A drone's landing leg folds on this pin. The pin stays in place in use, but must come out for repair.

- Bracket: two cheeks, each 3 mm thick, 23.8 mm apart inside and 29.8 mm over all, with 6 mm bores.
- Leg: a fork with two lugs, each 3.7 mm thick, 20.4 mm over both, also with 6 mm bores. A washer lies between each lug and its cheek.
- Worst load: a hard landing puts 37 N m across the hinge, which tries to tilt the pin in its cheeks.
- A separate locking pin with an 8 mm shoulder goes in 9.5 mm from the axis, on one side of the bracket.
- Weight counts; outdoor use; turned by hand, seldom.
- 600 a year.

The landing sets the material. Between cheek centres, 26.8 mm apart, 37 N m becomes 1370 N on each cheek. The lug's centre lies 5 mm further in, so the pin bends with 6.9 N m. At 5.95 mm diameter that is about 330 MPa. Aluminium 6061 would yield at some 275 MPa; 7075-T6 holds to about 500 MPa and is a third of the weight of steel.

The pin is turned from bar, with a head at one end and a groove for a 5 mm E-clip at the other. The groove lies outside the cheeks, away from the bending. Head and clip leave about 0.2 mm of end play.

The head is 9 mm across and 1.5 mm thick. That leaves 1 mm to the locking pin's shoulder when both sit on the same side. They must: the clip is about 11 mm across and would leave the shoulder no room. A 0.4 mm chamfer leads the point through the four bores.

CAD program (CadQuery, mm):

```python
"""Leg pivot pin. It stands on its point."""

import cadquery as cq

LEAD_IN = 0.4
PIN_PLAY = 0.05
LEG_FORK_OUTER = 20.4  # over the lugs
LEG_FORK_PIN = 6  # its hole
LEG_PLAY = 0.2
LEG_WASHER_T = 1.6
LEG_PIN_HEAD_D, LEG_PIN_HEAD_T, LEG_PIN_END = 9, 1.5, 2
CLIP_GROOVE = 5
CLIP_T = 0.7
CLIP_PLAY = 0.1
CHEEK_T = 3
CHEEK_GAP = LEG_FORK_OUTER + 2 * LEG_WASHER_T + LEG_PLAY
BRACKET_W = CHEEK_GAP + 2 * CHEEK_T
LEG_PIN_L = BRACKET_W + CLIP_T + 2 * CLIP_PLAY + LEG_PIN_END

pin = (
    cq.Workplane("XY")
    .circle((LEG_FORK_PIN - PIN_PLAY) / 2)
    .extrude(LEG_PIN_L)
    .faces("<Z")
    .edges()
    .chamfer(LEAD_IN)
    .faces(">Z")
    .workplane()
    .circle(LEG_PIN_HEAD_D / 2)
    .extrude(LEG_PIN_HEAD_T)
)
groove = (
    cq.Workplane("XY")
    .workplane(offset=LEG_PIN_END)
    .circle(LEG_FORK_PIN / 2)
    .circle(CLIP_GROOVE / 2)
    .extrude(CLIP_T + CLIP_PLAY)
)

result = pin.cut(groove)
```
